An encoder rides on the tail of a motor's screw, and its body must be kept from turning while it follows up to 0.1 mm of run-out and some lengthwise growth from heat. Seen along the axis, the fixed block offers two 8 mm pads with M3 holes 33.5 mm above and below centre, and the encoder two more 20 mm to the left and right, which face the block's pads across this part's thickness; a 16 mm shaft turns in the middle, and leads run outside an 85 mm circle. Side force on the encoder's bearings should stay under 5 N, angular play would show as position error, and 500 pieces a year are wanted.

Stiff against turning but soft across the axis means thin blades pulled lengthwise by torque and bent by run-out. I cut them in one flat piece from 0.5 mm hard 301 strip. Laser cutting needs no tool at 500 a year, and a single piece has no joint to add play.

Each block tab connects through a level blade to one end of a slanting strut, and each encoder tab through an upright blade to the same ends. Level blades bend for up-and-down run-out, upright ones for sideways.

Blades are 0.8 mm wide. The level pair is the stiffer, with 13.1 mm free between tab and strut's flank: 2 × 12 × 190,000 × 0.0213 / 13.1³ = 43 N/mm, so 0.1 mm makes 4.3 N.

The strut is 5 mm wide, with an 18 mm eye that clears the shaft by 1 mm. Its ends reach 41.5 mm from centre, inside the leads. The tabs are 8 mm round with 3.4 mm holes. Inner corners have 0.5 mm fillets against cracks.

CAD program (CadQuery, mm):

```python
"""Encoder spring. Two pairs of blades at right angles, joined by a strut: stiff against turning, and soft along and across the axis (about 43 N/mm at most)."""

import math
import cadquery as cq

M3 = (3, 0.5)
CLEARANCE = {M3: 3.4}
SPRING_T, SPRING_TAB, SPRING_BLADE, SPRING_STRUT, SPRING_EYE = 0.5, 8, 0.8, 5, (26, 18)
SPRING_OUTER_R = 33.5
SPRING_INNER_R = 20

u, v = SPRING_INNER_R, SPRING_OUTER_R
tabs = [(0, v), (0, -v), (u, 0), (-u, 0)]
strut = cq.Workplane("XY").slot2D(2 * math.hypot(u, v) + SPRING_STRUT, SPRING_STRUT, -math.degrees(math.atan2(v, u))).extrude(SPRING_T)
eye = cq.Workplane("XY").circle(SPRING_EYE[0] / 2).extrude(SPRING_T)
blades_x = cq.Workplane("XY").pushPoints([(-u / 2, v), (u / 2, -v)]).rect(u, SPRING_BLADE).extrude(SPRING_T)
blades_y = cq.Workplane("XY").pushPoints([(-u, v / 2), (u, -v / 2)]).rect(SPRING_BLADE, v).extrude(SPRING_T)
pads = cq.Workplane("XY").pushPoints(tabs).circle(SPRING_TAB / 2).extrude(SPRING_T)
spring = strut.union(eye).union(blades_x).union(blades_y).union(pads)

# only the sharp corners: not the strut's round ends, nor the seams of the eye and tabs
ends = [cq.Vector(way * -u, way * v, SPRING_T / 2) for way in (1, -1)]
spring = (
    spring.edges("|Z")
    .filter(lambda edge: all(abs((edge.Center() - end).Length - SPRING_STRUT / 2) > 0.01 for end in ends))
    .filter(lambda edge: all(abs(abs(edge.Center().y) - y) > 0.01 for y in (0, v)))
    .fillet(SPRING_T)
)

spring = spring.cut(cq.Workplane("XY").circle(SPRING_EYE[1] / 2).extrude(SPRING_T))
spring = spring.cut(cq.Workplane("XY").pushPoints(tabs).circle(CLEARANCE[M3] / 2).extrude(SPRING_T))

result = spring
```
